A relay's coil circuit runs through one springy contact arm that must stay shut until a rocker pushes it open. The arm is welded under a terminal foot 2.4 mm wide; take the foot's middle and underside as the origin. Its silver tip, 2.2 mm across, sits on top at 18.7 mm along and 0.9 mm up, and must press upward on a fixed tip with about 0.2 N. A rocker toe waits 0.3 mm above the arm at 22.9 mm. After tripping it bears at about 20.6 mm and has pushed the arm about 2 mm down, possibly for days. A stop button presses at 14 to 15 mm, and while held pushes the arm 0.6 mm down there. The circuit is rated 5 A in 60 °C air, and 200,000 arms are needed a year.

The arm is conductor and spring at once, so I stamp it from spring-temper phosphor bronze, 3 mm wide and 0.15 mm thick. It leaves the foot flat, bends 1.8 mm from the foot's middle and rises at 3 degrees to the contact. It ends 23.5 mm out, just past the rocker's toe.

The press sets it 14 degrees further than it sits. Over 16.9 mm that is 4.1 mm of spring travel at 0.058 N/mm, or 0.24 N on the shut contact. Pushed open by the rocker, the bend sees about 470 MPa, which spring temper can hold. The stop button presses nearer the bend: 3.6 mm of spring travel over 12.4 mm gives about 580 MPa, though only while it is held. So the strip must be ordered with a yield strength of at least 650 MPa. A 0.2 mm leaf would press 2.4 times as hard and reach about 630 MPa under the rocker, too near yield for days under load.

The section is 0.45 mm². At 5 A the 17 mm to the contact loses about 0.1 W; the temperature rise is still to be tested.

CAD program (OpenSCAD, mm):

```openscad
// NC leaf.

$fn = 96;

NC_T = 0.15;
LEAF_W = 3;
LEAF_SLOPE = 3;
LEAF_ROOT_X = 18.5;
FOOT_W = 2.4;
LEAF_KNEE = 1.8;
LEAF_R = 1;
NC_TOE_X = 4.4;

NC_LEAF_L = LEAF_ROOT_X + NC_TOE_X + 0.6;
BEND_STEPS = 6;

function polar(radius, angle, origin = [0, 0]) =
    origin + radius * [cos(angle), sin(angle)];

// Sheet along a level middle line from start to knee, then bent up by slope
// for a further run, with an inside radius.
module bent_strip(width, thickness, radius, start, knee, run, slope) {
    middle_r = radius + thickness / 2;
    centre = knee + [-middle_r * tan(slope / 2), middle_r];
    end = polar(run, slope, knee);

    rotate([90, 0, 0])
        linear_extrude(height = width, center = true)
            polygon(concat(
                [start - [0, thickness / 2]],
                [for (i = [0 : BEND_STEPS])
                    polar(radius + thickness, -90 + slope * i / BEND_STEPS, centre)],
                [polar(thickness / 2, slope - 90, end),
                 polar(thickness / 2, slope + 90, end)],
                [for (i = [BEND_STEPS : -1 : 0])
                    polar(radius, -90 + slope * i / BEND_STEPS, centre)],
                [start + [0, thickness / 2]]
            ));
}

z = -NC_T / 2;
bent_strip(LEAF_W, NC_T, LEAF_R, [-FOOT_W / 2, z], [LEAF_KNEE, z],
           NC_LEAF_L - LEAF_KNEE, LEAF_SLOPE);
```
